A downward camera is to be mounted under a drone's payload box, on a floor that also closes the box. The box is open below, 82 mm long and 110 wide. Its 6 mm front and back plates have M3 threads in their lower edges, 38 mm before and behind the middle and 40 mm to each side. The camera is 40 mm square and 26 high, weighs 60 g, and has four M3 threads on a 30 mm square. Its 18 mm lens stands 6 mm out below. The camera's centre goes 4 mm ahead of the box's middle, and only 15 mm of height is free for it inside the box. A tether eye is held by an M3 screw at the middle of the front, 6 mm below the box. The electronics inside need some air, and 120 are built a year.

The camera needs 26 mm of height and the box gives 15, so the floor has to be a tray. At 14 mm deep with a 2 mm floor, it leaves the camera 14 mm up inside the box.

It is milled from one piece of 6061-T6 and tumbled. The pocket is cross-shaped, so solid corners stay where the four M3 screws go up into the end plates. The screws clamp metal all the way and can't bend the floor.

The front and back walls are 3 mm thick, and the front one has the thread for the tether eye. The side walls are 2 mm. The lens looks out through a 20 mm hole, with 1 mm round it, and four 3.4 mm holes hold the camera from below. Two slots of 16 x 4 mm in the front wall let air in. The floor runs out 2 mm on each side as a flange.

CAD program (CadQuery, mm):

```python
"""Camera tray. The origin is below the box's middle, on the tray's underside; x points forward, and the box's lower edge is at z = 14.
The constants place box, camera and eye from the drone's centre and the ground."""

import cadquery as cq

CLEAR = {2: 2.4, 2.5: 2.9, 3: 3.4, 4: 4.5}  # ISO 273 medium
ROUTED_R = 4
BOX_BACK, BOX_FRONT, BOX_W, BOX_H, BOX_TOP = -97, -15, 110, 104, 358
END_T = 6
BOX_SCREW_Y = 40
BOX_L = BOX_FRONT - BOX_BACK
BOX_X = (BOX_FRONT + BOX_BACK) / 2
BOX_BOTTOM = BOX_TOP - BOX_H
END_X = (BOX_BACK + END_T / 2, BOX_FRONT - END_T / 2)
TRAY_H, TRAY_PROUD, TRAY_WALL, TRAY_FLOOR, TRAY_SLOT, TRAY_SLOT_Y = 14, 2, 3, 2, (16, 4), 22
TRAY_Z = BOX_BOTTOM - TRAY_H
EYE_Z = 248
LENS_D = 18
CAMERA_X = -52
CAMERA_SCREWS = [(x, y) for x in (-15, 15) for y in (-15, 15)]


def rounded_block(length, width, height, r):
    return cq.Workplane("XY").rect(length, width).extrude(height).edges("|Z").fillet(r)


BOX_HOLES = [(x, s * BOX_SCREW_Y) for x in END_X for s in (-1, 1)]
TRAY_L, TRAY_W = BOX_L + 2 * TRAY_PROUD, BOX_W + 2 * TRAY_PROUD
CAMERA_HOLES = [(CAMERA_X + x, y) for x, y in CAMERA_SCREWS]


def tray_room():
    along = rounded_block(TRAY_L - 2 * TRAY_WALL, 2 * BOX_SCREW_Y - 10, TRAY_H, ROUTED_R + 0.5)
    across = rounded_block(BOX_L - 2 * END_T - 4, TRAY_W - 2 * TRAY_WALL - 2, TRAY_H, ROUTED_R + 0.5)
    return along.union(across)


tray = (
    rounded_block(TRAY_L, TRAY_W, TRAY_FLOOR, 2)  # it stands out as a flange on both sides
    .union(rounded_block(TRAY_L, BOX_W, TRAY_H, 2))
    .cut(tray_room().translate((0, 0, TRAY_FLOOR)))
)
tray = (
    tray.faces(">Z")
    .workplane(origin=(0, 0, 0))
    .pushPoints([(x - BOX_X, y) for x, y in BOX_HOLES + CAMERA_HOLES])
    .hole(CLEAR[3])
    .pushPoints([(CAMERA_X - BOX_X, 0)])
    .hole(LENS_D + 2)
)
tray = (
    tray.faces(">X")
    .workplane(origin=(0, 0, 0))
    .pushPoints([(-TRAY_SLOT_Y, TRAY_H / 2), (TRAY_SLOT_Y, TRAY_H / 2)])  # air ways
    .slot2D(*TRAY_SLOT)
    .cutBlind(-2 * TRAY_WALL)
    .pushPoints([(0, EYE_Z - TRAY_Z)])
    .hole(3, 2 * TRAY_WALL)  # M3
)

result = tray
```
